- Bottom plate of a welded pedestal that holds a horizontal hydraulic cylinder.
- Datum: plate centre, on top of the floor plates; x along the cylinder.
- The cylinder pulls or pushes 236 kN along x, 1,890 mm above the datum.
- A box column stands from x −645 to −365, 324 mm wide. A hollow brace runs on from there to x 648, 260 mm wide.
- Two floor plates meet under x 0. They have M20 threads at x ±118, ±354 and ±590, y ±235.
- Anchor heads limit the room: they begin at x ±694 and y ±298.
- Two 20 mm dowels, at (−472, −235) and (472, 235), fix the place once the pedestal is aligned on site.
- Four a year; indoors, painted.

The height of the pull rules this plate: 236 kN × 1.89 m = 446 kN·m. Length is the cheapest answer, so the plate takes nearly all the room between the anchor heads, 1,380 mm. Tipping about one end, the farthest of the twelve M20 screws sees about 75 kN. High-strength screws carry that.

Plate of 30 mm S355 is plasma-cut to 1,380 × 540 mm and drilled. It spans the joint between the floor plates and ties them together. The screw rows lie well outside the column, with room for a key.

Screw holes are 22 mm, so the pedestal can be shifted into line. The dowel holes start as 12 mm pilots and are reamed on site together with the floor plates, to 20.03 mm here. Two more 22 mm holes open into the column and the brace. The lower edges stay square on the floor plates.

CAD program (build123d, mm):

```python
"""Pedestal base."""

from typing import NamedTuple
from build123d import *

EDGE_BREAK = 0.4
PLATE_CORNER_R = 3  # of floor plates and bases
BASE_T = 30
FOOT_DOWEL_D = 20
COLUMN_W = 280
PEDESTAL_BASE = (1380, 540)
PEDESTAL_MIDDLE = 365
PEDESTAL_SCREWS = [(x, y) for x in (-590, -354, -118, 118, 354, 590) for y in (-235, 235)]
PEDESTAL_DOWELS = [(-472, -235), (472, 235)]
UP = (Align.CENTER, Align.CENTER, Align.MIN)
DOWN = (Align.CENTER, Align.CENTER, Align.MAX)
FACES = {"+X": (1, 0, 0), "-X": (-1, 0, 0), "+Y": (0, 1, 0), "-Y": (0, -1, 0), "+Z": (0, 0, 1), "-Z": (0, 0, -1)}


class Holes(NamedTuple):
    """Like holes in one face. thread: (d, pitch, depth); seat: a counterbore's (d, depth); lead: the mouth's chamfer; blind holes end in the drill's point."""

    name: str
    face: str
    spots: list
    d: float
    depth: float
    thread: tuple = ()
    seat: tuple = ()
    through: bool = False
    lead: float = 0
    reamed: bool = False

    mouth = property(lambda h: (h.seat or h.thread or (h.d,))[0])


def reamed(name, face, spots, d, depth, through=False):
    return Holes(name, face, spots, d, depth, through=through, reamed=True)


def at_z(spots, z):
    return [(x, y, z) for x, y in spots]


def drill(*patterns):
    for holes in patterns:
        with Locations(*(Plane(spot, z_dir=FACES[holes.face]) for spot in holes.spots)):
            if holes.lead:
                Cone(holes.mouth / 2, holes.mouth / 2 + holes.lead, holes.lead, align=DOWN, mode=Mode.SUBTRACT)
            if holes.seat:
                Hole(holes.seat[0] / 2, holes.seat[1])
            if holes.thread:
                Hole(holes.thread[0] / 2, holes.thread[2])
            Hole(holes.d / 2, holes.depth)
            if not holes.through:
                with Locations(Pos(0, 0, -holes.depth) * Rot(180, 0, 0)):
                    Cone(holes.d / 2, 0, 0.3 * holes.d, align=UP, mode=Mode.SUBTRACT)


def dressed_plate(length, width, thickness, *patterns, lying=False):
    """A plate with its edges broken; one that lies on a floor or floor plate has round corners, and keeps its lower edges square."""
    with BuildPart() as part:
        with BuildSketch() as outline:
            Rectangle(length, width)
            if lying:
                fillet(outline.vertices(), PLATE_CORNER_R)
        extrude(amount=thickness)
        lower, _, upper = part.edges().group_by(Axis.Z)
        chamfer(upper if lying else upper + lower, EDGE_BREAK)
        drill(*patterns)
    return part.part


def base_holes(spots):
    return Holes("foot screws", "+Z", at_z(spots, BASE_T), 22, BASE_T, through=True)


def foot_dowels(spots, thickness, play):
    """Drilled and reamed through base and floor plate together, on site, once the foot is aligned; tight in the floor plate."""
    return reamed("foot dowels", "+Z", at_z(spots, thickness), FOOT_DOWEL_D + play, thickness, through=True)


PEDESTAL_BASE_HOLES = [base_holes(PEDESTAL_SCREWS + [(-PEDESTAL_MIDDLE - COLUMN_W / 2, 0), (0, 0)]), foot_dowels(PEDESTAL_DOWELS, BASE_T, 0.03)]

result = dressed_plate(*PEDESTAL_BASE, BASE_T, *PEDESTAL_BASE_HOLES, lying=True)
```
